A band saw's rip fence is a tall, thin aluminium face that needs a stiff arm behind it. Design that arm, for 3,000 saws a year.

Heights are above the table, y is toward the operator, and x is from the fence's working face. The arm is welded to an aluminium pad at x = 39 to 69, y = 334 to 398, whose top is at height 0.46. From there it reaches over the table, free of it. The fence's flat back is at x = 35. Two M6 clamp levers pull the fence against the arm, at y = 180 and 305, height 13. Each works through a spacer sleeve, 10 mm outside and 40 mm long, that must bear close to the fence. The fence runs from y = −55 to 402.

Work pushes sideways with 100 N at y = 128. The arm may give 0.1 mm at most.

The arm is a cantilever, 206 mm from the pad's edge to the push. A square 6063-T6 tube, 38.1 mm with a 2 mm wall and corners rounded to 3 mm, has a second moment of 60,600 mm⁴. It gives 100 x 206³ / (3 x 69,000 x 60,600) = 0.07 mm. The flat sides suit both the pad and the fence's back, and the alloy welds to the pad.

It is standard stock, so it is only sawn to 344 mm and drilled. It runs from y = 55 to 399, past both clamps and the push.

At each clamp a 6.6 mm hole passes the M6 stud through the wall beside the fence. The far wall has a 10.2 mm hole instead, which lets the sleeve in until it bears on the near wall's inside. The lever then squeezes one wall against the fence and can't crush the tube.

The model, in build123d:

```python
"""Fence tube."""

from build123d import *

UP = (0, 0, 1)
LEFT = (-1, 0, 0)
RIGHT = (1, 0, 0)
ADD = Mode.ADD
CUT = Mode.SUBTRACT
STRIP_T = 3.04
BASE_T = 3.42
FENCE_W = 35
FENCE_Y1 = 402
SADDLE_TOP = -6
TUBE, TUBE_WALL, TUBE_R, TUBE_Y0, TUBE_Y1, TUBE_W0 = 38.1, 2, 3, 55, FENCE_Y1 - 3, SADDLE_TOP + STRIP_T + BASE_T
FENCE_CLAMP_YS, FENCE_CLAMP_W = (180, 305), 13
FENCE_SLEEVE = (6.4, 10, 40)  # bore, outside, length: each lever clamps through one onto the tube's inner wall


def at(point, way=UP, turn=0):
    """A place whose z points the given way; its y stays upright, unless it is turned."""
    across = Vector(UP).cross(Vector(way))
    return Location(Plane(point, across if across.length else RIGHT, way)) * Rot(0, 0, turn)


def xz(y):
    """Sketch plane seen from the rear; it extrudes rearward."""
    return Plane.XZ.offset(-y)


def boss(d, length, places, way=UP, mode=ADD):
    with Locations(*[at(p, way) for p in places]):
        Cylinder(d / 2, length, align=(Align.CENTER, Align.CENTER, Align.MIN), mode=mode)


def drill(d, depth, places, way=UP):
    boss(d, depth, places, way, CUT)


def figure(points, mode=ADD):
    """Adds a polygon to the sketch; a third number rounds that corner."""
    face = Face(Wire.make_polygon([p[:2] for p in points]))
    for p in points:
        if len(p) > 2:
            face = face.fillet_2d(p[2], [face.vertices().sort_by_distance(p[:2])[0]])
    add(face, mode=mode)


def corners(x0, x1, y0, y1, r=0):
    return [(x, y, r)[: 3 if r else 2] for x, y in ((x0, y0), (x1, y0), (x1, y1), (x0, y1))]


def oblong(x0, x1, y0, y1, r=0, mode=ADD):
    figure(corners(x0, x1, y0, y1, r), mode)


with BuildPart() as part:
    with BuildSketch(xz(TUBE_Y1)):
        for inset, mode in ((0, ADD), (TUBE_WALL, CUT)):
            oblong(FENCE_W + inset, FENCE_W + TUBE - inset, TUBE_W0 + inset, TUBE_W0 + TUBE - inset, TUBE_R - inset, mode)
    extrude(amount=TUBE_Y1 - TUBE_Y0)
    drill(6.6, TUBE, [(FENCE_W, y, FENCE_CLAMP_W) for y in FENCE_CLAMP_YS], RIGHT)
    drill(FENCE_SLEEVE[1] + 0.2, TUBE_WALL, [(FENCE_W + TUBE, y, FENCE_CLAMP_W) for y in FENCE_CLAMP_YS], LEFT)

result = part.part
```
